A wire bundle rises through the waist reducer of a robot arm, inside a hollow shaft that spins at up to 2750 rpm. Something must keep the wires off it; 800 a year.

Datum: top face of the reducer's output spigot, z up, on the shaft's axis. The hollow shaft has a Ø29 bore and runs from z −1 down to z −61.5. The output, which turns slowly with the link above, has a Ø38 hole at the datum. The link above has a Ø44 recess over it, 3 mm high, then a Ø31 way for the wires. The part should turn with that link, held by those two alone.

The wires lie loose and greased, twist by 170° each way, and need all the width that you can leave them. They must find no sharp edge at either end.

The part is a thin tube with a collar, and wires rub in it all day. Acetal slides well, shrugs off grease and turns cleanly from rod, so it needs no coating and no mould.

The tube is Ø28 outside, which leaves 0.5 mm all round to the spinning bore. A wall of 1.2 mm leaves 25.6 mm for the wires. The tip reaches z −62, half a millimetre past the shaft's end, so the bundle never meets the moving rim.

The collar is Ø43.9 and 3 mm thick. It rests on the output round the Ø38 hole and fills the height of the recess, so assembling the link shuts it in without a screw.

At the top the bore widens to 29.6 mm over the last 2 mm, where the wires bend away. At the tip the outside has a small chamfer, which guides the sleeve into the shaft. The bore's lower edge has a radius of 0.5 mm, turned with the bore, because the wires would rub on a plain corner there. Between chamfer and bore the tip's face has 0.9 mm, so 0.4 mm of it stays flat.

The part in build123d (millimetres):

```python
"""J1 sleeve."""

from build123d import *

HOLLOW = {"J1": (110, 8, 90, 34, 70, 38, 29, 24.5), "J4": (80, 7, 64, 32, 50, 25, 19, 21.5)}
SPIGOT_HEIGHT, SLEEVE_COLLAR, SLEEVE_WALL = 3, 3, 1.2
TIP_RADIUS = 0.5  # of the bore's lower edge, on which the wires rub


def turned(points, plane=Plane.XY):
    """A solid of revolution about the plane's normal through points (diameter, height)."""
    return plane * Solid.revolve(Face(Wire.make_polygon([(d / 2, 0, z) for d, z in points])), 360, Axis.Z)


def solid_of(outside, inside=None):
    """A turned piece from its outside and its bore, both with z rising."""
    return turned(outside + (inside or [(0, outside[0][1]), (0, outside[-1][1])])[::-1])


def sleeve_profile(joint):
    _, _, _, length, _, shaft, bore, overhang = HOLLOW[joint]
    tube, tip = bore - 1, -SPIGOT_HEIGHT - length - overhang - 0.5
    way = tube - 2 * SLEEVE_WALL
    return ([(tube - 0.6, tip), (tube, tip + 0.3), (tube, 0), (shaft + 5.9, 0), (shaft + 5.9, SLEEVE_COLLAR)], [(way, tip), (way, SLEEVE_COLLAR - 2), (way + 4, SLEEVE_COLLAR)])


joint = "J1"

with BuildPart() as tube:
    add(solid_of(*sleeve_profile(joint)))
    fillet(tube.edges().filter_by(GeomType.CIRCLE).group_by(Axis.Z)[0].sort_by(SortBy.RADIUS)[0], TIP_RADIUS)

result = tube.part
```
